This small brick ends the push rod that rocks a toy robot's arm.

- It holds a cross axle, 4.7 mm across with 1.85 mm arms, that reaches 7.9 mm into the brick's lane from one side and must not turn in it. The axle's other half is a round pin in the arm.
- Datum: the top of the plate it stands on. The axle lies 5.8 mm up, midway between two studs 8 mm apart.
- A tile lies on top at 9.6 mm and grips its 4.85 mm studs. The studs should also take a 3.2 mm bar.
- The rod's beam ends 8 mm from the axle; the lane is 8 mm wide.
- The rod pulls or pushes with up to 13 N at mid-stroke, applied 8 mm to the side of the brick's middle.
- Two more per robot only serve as fillers, two studs long, between the arm's beam and a plate 9.6 mm above it.
- 240,000 a year.

Everything round the brick is on the 8 mm grid, so it is a two-stud brick, 15.8 × 7.8 × 9.6 mm, in moulded ABS. That also suits the filler job, and one mould serves both.

The axle hole is a cross right through the width, formed by two slides. It is 4.8 mm across but only 1.8 mm in the arms, so the 1.85 mm axle is gripped on its flats and can't turn. The rocking then happens at the round pin in the arm.

The 13 N acts 8 mm off the middle and tries to tip the axle by about 104 N·mm. The cross therefore runs inside a 6.8 mm barrel over the full width, to give it the longest hold there is.

A pull along the rod is taken in shear by the studs below and above. The upper studs are bored 3.1 mm for the bar.

CAD program (FreeCAD, mm):

```python
"""Axle brick."""

import math
import FreeCAD as App
import Part
from FreeCAD import Vector

PITCH = 8.0
PLAY = 0.1                  # off each side of a brick
BRICK = 9.6
STUD_D = 4.85               # common brick system: 0.05 tight in its grip, for moulds that hold 0.02
STUD_H = 1.7
STUD_BORE = 3.1             # presses on a post or bar of the common brick system; at 3.2 its wall would not fill
GRIP_D = 4.8
GRIP_H = 1.8                # the grip has no draft
RIM = PITCH / 2 - PLAY - GRIP_D / 2
POST_D = PITCH - GRIP_D
WALL = 1.2
DRAFT = 0.6                 # degrees
BOSS_DRAFT = 1.0            # on hidden tubes and bosses
EDGE = 0.15                 # break on the studs
HOLE_Z = 5.8
BARREL_D = 6.8              # round the axle hole, and across a tube under a wider brick
AXLE_HOLE = (4.8, 1.8)


def length(studs):
    return studs * PITCH - 2 * PLAY


def grid(nx, ny):
    return [((i - (nx - 1) / 2) * PITCH, (j - (ny - 1) / 2) * PITCH) for i in range(nx) for j in range(ny)]


def rectangle(dx, dy, z):
    x, y = dx / 2, dy / 2
    return Part.makePolygon([Vector(-x, -y, z), Vector(x, -y, z), Vector(x, y, z), Vector(-x, y, z), Vector(-x, -y, z)])


def drafted(dx, dy, z, height):
    """A block that narrows from z on, up or down."""
    inset = 2 * abs(height) * math.tan(math.radians(DRAFT))
    return Part.makeLoft([rectangle(dx, dy, z), rectangle(dx - inset, dy - inset, z + height)], True, True)


def blank(nx, ny, height):
    """The drafted block that a brick is cut from."""
    return drafted(length(nx), length(ny), 0, height)


def stud(bore):
    knob = Part.makeCylinder(STUD_D / 2, STUD_H)
    knob = knob.makeChamfer(EDGE, [e for e in knob.Edges if e.CenterOfMass.z > STUD_H - 0.01])
    return knob.cut(Part.makeCylinder(bore / 2, STUD_H))


def studs(places, z):
    return [stud(STUD_BORE).translated(Vector(x, y, z)) for x, y in places]


def column(d, height):
    """A post under a brick: straight in the grip, drafted above it."""
    top = d / 2 + (height - GRIP_H) * math.tan(math.radians(BOSS_DRAFT))
    profile = Part.makePolygon([
        Vector(0, 0, 0), Vector(d / 2, 0, 0), Vector(d / 2, 0, GRIP_H),
        Vector(top, 0, height), Vector(0, 0, height), Vector(0, 0, 0),
    ])
    return Part.Face(profile).revolve(Vector(0, 0, 0), Vector(0, 0, 1), 360)


def underside(n, height):
    """The room under a brick one stud wide, round the posts that grip the studs."""
    dx, dy = length(n) - 2 * RIM, length(1) - 2 * RIM
    room = Part.makeBox(dx, dy, GRIP_H, Vector(-dx / 2, -dy / 2, 0))
    room = room.fuse(drafted(dx, dy, GRIP_H, height - GRIP_H))
    for x, y in grid(n - 1, 1):
        room = room.cut(column(POST_D, height).translated(Vector(x, y, 0)))
        # a web ties each post to the walls
        web = drafted(RIM, PITCH, height, WALL / 2 - height)
        room = room.cut(web.translated(Vector(x, y, 0)))
    return room


def barrel():
    """The barrel round an axle hole, carried up to the top of the brick."""
    r = BARREL_D / 2
    spread = (BRICK - HOLE_Z) * math.tan(math.radians(2 * DRAFT))
    y = -PITCH / 2
    left, right = Vector(-r, y, HOLE_Z), Vector(r, y, HOLE_Z)
    arc = Part.Arc(left, Vector(0, y, HOLE_Z - r), right).toShape()
    sides = Part.makePolygon([right, Vector(r + spread, y, BRICK), Vector(-r - spread, y, BRICK), left])
    return Part.Face(Part.Wire([arc] + sides.Edges)).extrude(Vector(0, PITCH, 0))


def cross(across, arm):
    """A cutter for an axle hole, along y."""
    flat = Part.makeBox(across, 2 * PITCH, arm, Vector(-across / 2, -PITCH, -arm / 2))
    upright = Part.makeBox(arm, 2 * PITCH, across, Vector(-arm / 2, -PITCH, -across / 2))
    return flat.fuse(upright).removeSplitter()


def beam_body(n):
    """A brick one stud wide, with a barrel between each two studs."""
    room = underside(n, BRICK - WALL)
    for x, y in grid(n - 1, 1):
        room = room.cut(barrel().translated(Vector(x, y, 0)))
    piece = blank(n, 1, BRICK).cut(room)
    return piece.fuse(studs(grid(n, 1), BRICK)).removeSplitter()


piece = beam_body(2)
piece = piece.cut(cross(*AXLE_HOLE).translated(Vector(0, 0, HOLE_Z)))

result = piece
Part.show(result)
```
